On a machine's four geared drives, a keyed pinion or hub sits on a 22 mm reducer shaft and must not creep off its end, where there is an M8 thread. With the shaft's axis and the hub's end face as datum, the shaft ends 0.5 mm inside the hub, the keyway reaches out to a radius of 13.8 mm, a guard's floor with a 22 mm hole in its middle lies 5.5 mm beyond the hub, and on one drive a surrounding ring leaves a 34 mm bore. The screw locks with a washer pair 13.5 mm across and 2.5 mm thick, the helical teeth push along the shaft with up to 1.3 kN, and 240 are needed a year.

A plain disc is enough, as long as it bears on the hub and not on the shaft; the 0.5 mm step sees to that while the disc stays flat. It is laser-cut from 3.04 mm S235 sheet and blackened.

At 30 mm across it covers the keyway, so the key cannot walk out, and it still drops into the 34 mm ring with 2 mm all round. One size therefore serves all four drives.

It stays 2.5 mm clear of the guard's floor, and the screw's 14 mm head and the locking pair have room in the floor's 22 mm hole. The 1.3 kN of thrust shears the disc round the locking pair at about 10 MPa: 1340 / (π x 13.5 x 3.04). Bending is harder on it, as the disc spans from the locking pair to the edge of the hub's 22 mm bore, a lever of 4.25 mm. The thrust alone bends it at a mean 56 MPa: 1340 x 4.25 / 2π = 906 N mm, on a section of 10.5 x 3.04² / 6 = 16.2 mm³. The screw's own pull is greater: at the 25 N m usual for an M8 it is about 16 kN, which would dish the disc onto the shaft. So the screw is tightened to 8 N m only. That pulls with about 5 kN, 8 / (0.2 x 0.008), which is still over three times the thrust, and bends the disc at a mean 210 MPa, under the 235 MPa at which S235 yields. The 9 mm hole clears the M8.

CAD program (FreeCAD, mm):

```python
"""End washer."""

import FreeCAD as App
import Part
from FreeCAD import Vector

HEAVY_SHEET = 3.04
CLEAR = {3: 3.4, 4: 4.5, 5: 5.5, 6: 6.6, 8: 9, 12: 13.5}


def bosses(places, d, height):
    cylinders = [Part.makeCylinder(d / 2, height, place) for place in places]
    return cylinders[0].multiFuse(cylinders[1:]) if len(cylinders) > 1 else cylinders[0]


def drilled(shape, places, d, depth):
    """Round holes; one at a thread's major diameter is tapped right through."""
    for place in places:
        shape = shape.cut(Part.makeCylinder(d / 2, depth, place, Vector(0, 0, -1)))
    return shape


def make_end_washer():
    washer = bosses([Vector(0, 0, 0)], 30, HEAVY_SHEET)
    washer = drilled(washer, [Vector(0, 0, HEAVY_SHEET)], CLEAR[8], HEAVY_SHEET)
    return washer


result = make_end_washer()
Part.show(result)
```
